The motor and sensor wiring of a table-top welding robot enters through one panel at the back of its base. Please design that panel; we need 1,000 a year.

It closes a 116 mm square window in an iron box. The box's face is 140 square, with eight M4 threads at the corners and mid-sides of a 128 square, and a 1 mm rubber gasket lies between.

Outside it carries:
- a power socket: flange 80 × 43, body 50 × 33 behind it, M4 screws at 70 × 32
- a signal socket: flange 32 square, body 24 across, four M3 on a 36 circle
- an M12 × 0.75 push button with an 18 mm guard

Inside it carries two M4 earth screws and a 106 × 62 circuit board on M3 posts 40 long, at 96 × 52. The board must pass the window with the panel. Plugs are pushed in by hand. Fume and grinding dust surround it.

The panel has to hold everything with no nuts behind it, because it is fitted as one loaded unit. I laser cut it from 4 mm S235 and tap it. M4 then gets 4 / 0.7 = 5.7 turns, and the M3 threads, which enter 3 mm, get 6. Zinc plating keeps the earth points conductive.

The two sockets sit side by side in the lower half, their flanges 2 mm apart. Together they span 114 mm, inside the 121 mm between the heads of the outer screws.

The board goes higher up, centred 24 above the middle. That leaves 5 mm to the window at each side and 3 at the top. Its lower edge is 9.5 mm above the power opening, so the wires leave the socket past the board and not against it.

Button and earth screws take the band above the sockets, where the board lies 40 mm behind them. The outline is the box's own 140 square with corners of 8.

The model, in build123d:

```python
"""Connector plate."""

import math
from build123d import *

CENTRE = (0, 0)
CLEAR = {3: 3.4, 4: 4.5, 5: 5.5, 6: 6.6, 8: 9, 10: 11, 12: 13.5}


def polar(radius, angle, about=CENTRE):
    return about[0] + radius * math.cos(math.radians(angle)), about[1] + radius * math.sin(math.radians(angle))


def bolt_circle(d, count, about=CENTRE):
    """Holes that straddle the centre lines."""
    return [polar(d / 2, (k + 0.5) * 360 / count, about) for k in range(count)]


def corners(u0, u1, v0, v1):
    return [(u0, v0), (u1, v0), (u1, v1), (u0, v1)]


def shifted(spots, by):
    return [(u + by[0], v + by[1]) for u, v in spots]


PORT_SIZE = 140
PORT_SCREWS = [(u, v) for u in (-64, 0, 64) for v in (-64, 0, 64) if u or v]
PORT_SHEET = 4
POWER_AT, POWER_CUTOUT = (-18, -34), (52, 35)
POWER_SCREWS = shifted(corners(-35, 35, -16, 16), POWER_AT)  # bulkhead housing 6B: 70 x 32
SIGNAL_AT, SIGNAL_HOLE, SIGNAL_PCD = (40, -34), 24, 36  # M27 square flange
SIGNAL_SCREWS = bolt_circle(SIGNAL_PCD, 4, SIGNAL_AT)
BUTTON_AT, BUTTON_HOLE = (26, 4), 12
EARTH_AT = (-26, -4)
BOND_AT = (-26, 12)
BOARD_HOLES = corners(-48, 48, -26, 26)
BOARD_AT = (0, 24)

with BuildPart() as plate:
    with BuildSketch():
        RectangleRounded(PORT_SIZE, PORT_SIZE, 8)
        with Locations(POWER_AT):
            RectangleRounded(*POWER_CUTOUT, 2, mode=Mode.SUBTRACT)
    extrude(amount=PORT_SHEET)
    for spots, d in ((PORT_SCREWS, CLEAR[4]), ([SIGNAL_AT], SIGNAL_HOLE + 0.3), ([BUTTON_AT], BUTTON_HOLE), ([*POWER_SCREWS, EARTH_AT, BOND_AT], 4), (SIGNAL_SCREWS + shifted(BOARD_HOLES, BOARD_AT), 3)):
        with Locations(spots):
            Hole(d / 2)

result = plate.part
```
